What the part does: it ends a porcelain post insulator and gives a threaded seat for a 10 kV fuse clip.

- Porcelain: the end face has a socket 34 mm in diameter and 33 mm deep, widened to 42 mm over its first 5 mm. The part is set in it with cement, which must be poured after the part is in place.
- Clip stack: held by one central M10 x 30 screw. Stack and washer take 14.3 mm of its length. The stack's foot is 50 mm long over its bends; its flat is 34 mm long and 22 mm wide.
- The clip's face must stand 26 mm beyond the porcelain.
- Loads: about 30 N outward when a fuse is pulled, and the screw's tightening torque.
- Outdoors, live at 10 kV. 1,200 a year.

The cap is turned from 6061-T6 bar, which machines quickly and needs no plating outdoors. Wet cement is alkaline and attacks bare aluminium, so the shank, the head's underside and the filling holes get a thin coat of bitumen paint before the cap is set.

Its head is 56 mm across and 26 mm high. Inside the rounded rim 48 mm is flat, and the flat of the clip's foot, 41 mm across its corners, lies fully on it. The M10 thread is 22 mm deep. The screw enters 15.7 mm, about one and a half diameters, which suits aluminium, and it can't bottom.

A 28 mm shank, 30 mm long, stands in the socket with 3 mm of cement all round. That gap also absorbs the scatter of fired porcelain. A groove 6 mm wide and 2 mm deep locks the shank against pull, and a knurl at its end locks it against the screw's torque.

Two 5 mm holes through the head, 18 mm off the axis, open over the widened mouth of the socket. Cement goes in by one until it stands in the other, which shows that the socket is full.

The part in FreeCAD (millimetres):

```python
"""Post cap. z = 0 is the end face of the porcelain; the head points down from it, and the shank up."""

import FreeCAD as App
import Part
from FreeCAD import Vector

POST_CAP_D = 56
POST_CAP_H = 26
SHANK_D, SHANK_L, SHANK_GROOVE_D, SHANK_GROOVE = 28, 30, 24, (12, 18)  # the cemented end
POST_CAP_THREAD_L = 22
FILL_R = 18
FILL_D = 5


def round_rim(shape, z, radius):
    """Round the circular edge at height z."""
    return shape.makeFillet(radius, [e for e in shape.Edges if abs(e.CenterOfMass.z - z) < 1e-3])


def keyed_shank():
    """Pieces of a cemented shank with its groove, from its root at z = 0; its end is knurled."""
    r, neck, (low, high) = SHANK_D / 2, SHANK_GROOVE_D / 2, SHANK_GROOVE
    root = Part.makeCylinder(r, low)
    groove = Part.makeCylinder(neck, high - low, Vector(0, 0, low))
    end = Part.makeCylinder(r, SHANK_L - high, Vector(0, 0, high))
    return [root, groove, round_rim(end, SHANK_L, 1.5)]


cap = Part.makeCylinder(POST_CAP_D / 2, POST_CAP_H, Vector(0, 0, -POST_CAP_H))
cap = round_rim(cap, -POST_CAP_H, 4)
body = cap.multiFuse(keyed_shank()).removeSplitter()

holes = [Part.makeCylinder(5, POST_CAP_THREAD_L, Vector(0, 0, -POST_CAP_H))]  # M10
for x in (-FILL_R, FILL_R):
    holes.append(Part.makeCylinder(FILL_D / 2, POST_CAP_H, Vector(x, 0, -POST_CAP_H)))

result = body.cut(holes)
Part.show(result)
```
